A drone's radio receiver hangs under its rear circuit board and needs a carrier. Origin: the M2 screw hole in that board's underside, y toward the tail.

- Receiver: 10 × 15 × 1 mm, flat on top, parts up to 1.8 mm high below. Four wires leave at the front, a coaxial lead at the rear. It goes in from below without tools.
- Board: 1.6 mm thick, with a 1.7 mm locating hole at y = −3.8.
- Soldered battery pins stand 0.8 mm proud at (±2.5, 5.5); keep off them.
- Solder joints end at y = −8.2; a socket begins at y = 11.3.
- Side walls leave 10.5 mm at the front and 15 at the pins; 12 mm is free below.
- The receiver must stay in through a 250 g crash.
- 10,000 a year.

Clips that flex, a locating peg and a low price point to one moulding in PA6. It is 17.1 mm long and 9.2 wide, widening to 11.7 only at the clips, where the walls leave room.

One screw and a 1.5 mm peg fix it. A window in the 1.4 mm floor clears the battery pins and lets the mould reach through to form the clips' barbs.

Ledges hold the receiver 4.6 mm below the board, clear of the screw's head. The end walls leave it at least 0.2 mm of play. Two clips, 0.75 mm thick, catch its long edges by 0.35 mm. Snapping in strains them by 1.5 × 0.75 × 0.35 / 4.45² = 2 %, which nylon takes.

The clips sit behind the receiver's middle, so its front can droop. A 1.5 mm keeper on the front wall, beside the wires, stops it from sliding out then. Ribs next to the clips guide it sideways.

The part in FreeCAD (millimetres):

```python
"""Receiver holder. From the rear circuit board's underside (z = 0) downward.

y is counted from the drone's middle: the brief's origin, the screw hole, lies at y = POST_Y = 48.2.
"""

import math
import FreeCAD as App
import Part
from FreeCAD import Vector

DRAFT = 1.1
LEAN = math.tan(math.radians(DRAFT))
M2_CLEAR = 2.2
XT30_Y = 53.7
POST_Y = 48.2
BOARD_T = 1.6
HOLDER_Y, HOLDER_W, HOLDER_FLOOR, HOLDER_END, HOLDER_LEDGE = (41.2, 58.3), 9.2, 1.4, 0.9, 4.6  # it ends short of the USB socket's solder pads
CLIP_T, CLIP_L, CLIP_BARB, CLIP_PLAY, PEG_Y, PEG_D = 0.75, 3, 0.35, 0.25, 44.4, 1.5
CHEEK_T, CHEEK_ROOT = 1.1, 2.8  # four cross ribs with cheeks keep the receiver between the clips
KEEPER_W, KEEPER_H, KEEPER_LEAD_IN = 1.8, 1.5, 0.3  # on the front wall, beside the leads: the receiver tips on its clips, and this keeps it from sliding out
RECEIVER_W = 10
RECEIVER_T = 1

X, Y, Z = Vector(1, 0, 0), Vector(0, 1, 0), Vector(0, 0, 1)

CLIP_X = RECEIVER_W / 2 + 0.1
HOLDER_WINDOW = (XT30_Y - 2.8, XT30_Y + 2.8)
HOLDER_DEPTH = HOLDER_LEDGE + RECEIVER_T


def floor_box(x0, x1, y0, y1):
    return Part.makeBox(x1 - x0, y1 - y0, HOLDER_FLOOR, Vector(x0, y0, -HOLDER_FLOOR))


def standing(middle, along, corners, half):
    """A profile drawn out to both sides of its plane, with draft from the holder's floor downward."""
    across = along.cross(Z)
    wires = []
    for side in (1, -1):
        points = [middle + along * u + Z * z + across * (side * (half + (z + HOLDER_FLOOR) * LEAN)) for u, z in corners]
        wires.append(Part.makePolygon(points + points[:1]))
    return Part.makeLoft(wires, True, True)


(front, back), half = HOLDER_Y, HOLDER_W / 2
holder = floor_box(-half, half, front, back)
holder = holder.makeFillet(0.5, [e for e in holder.Edges if e.BoundBox.ZLength > HOLDER_FLOOR / 2])
holder = holder.fuse(floor_box(-CLIP_X - CLIP_T, CLIP_X + CLIP_T, HOLDER_WINDOW[0] - CHEEK_T, HOLDER_WINDOW[1] + CHEEK_T)).removeSplitter()
holder = holder.cut(floor_box(-CLIP_X, CLIP_X, *HOLDER_WINDOW))
holder = holder.cut(Part.makeCylinder(M2_CLEAR / 2, HOLDER_FLOOR, Vector(0, POST_Y, -HOLDER_FLOOR)))

parts = []
for y, way in ((front, 1), (back, -1)):  # end walls, each with a ledge for the receiver
    steps = [(0, HOLDER_FLOOR), (0.05, HOLDER_DEPTH), (HOLDER_END, HOLDER_DEPTH), (HOLDER_END + 0.05, HOLDER_LEDGE), (HOLDER_END + 0.7, HOLDER_LEDGE), (HOLDER_END + 0.75, HOLDER_FLOOR)]
    parts.append(standing(Vector(0, 0, 0), Y, [(y + way * a, -b) for a, b in steps], half - 0.5))
keeper = [(0.05, 0), (0.1, KEEPER_H), (HOLDER_END - 0.05 - KEEPER_LEAD_IN, KEEPER_H), (HOLDER_END - 0.05, KEEPER_H - KEEPER_LEAD_IN), (HOLDER_END, 0)]
parts.append(standing(Vector(half - 0.5 - KEEPER_W / 2, 0, 0), Y, [(front + a, -HOLDER_DEPTH - b) for a, b in keeper], KEEPER_W / 2))
for way in (1, -1):  # clips, each on a rail that twists a little as well
    catch = HOLDER_DEPTH + CLIP_PLAY
    hook = [(0, HOLDER_FLOOR), (0.05, catch), (-CLIP_BARB - 0.1, catch), (-CLIP_BARB - 0.1, catch + 0.25), (0.2, catch + 1.25), (CLIP_T - 0.08, catch + 1.25), (CLIP_T, HOLDER_FLOOR)]
    parts.append(standing(Vector(0, XT30_Y, 0), X, [(way * (CLIP_X + a), -b) for a, b in hook], CLIP_L / 2))
    rib = [(CHEEK_ROOT - CLIP_X, HOLDER_FLOOR), (CHEEK_ROOT - CLIP_X + 0.1, HOLDER_LEDGE), (0, HOLDER_LEDGE), (0, HOLDER_DEPTH - 0.2), (0.2, HOLDER_DEPTH + 0.2), (CLIP_T - 0.08, HOLDER_DEPTH + 0.2), (CLIP_T, HOLDER_FLOOR)]
    for y in (HOLDER_WINDOW[0] - CHEEK_T / 2, HOLDER_WINDOW[1] + CHEEK_T / 2):
        parts.append(standing(Vector(0, y, 0), X, [(way * (CLIP_X + a), -b) for a, b in rib], CHEEK_T / 2))
parts.append(Part.makeCone(PEG_D / 2, PEG_D / 2 - 0.05, BOARD_T - 0.3, Vector(0, PEG_Y, 0)))

result = holder.multiFuse(parts).removeSplitter()
Part.show(result)
```
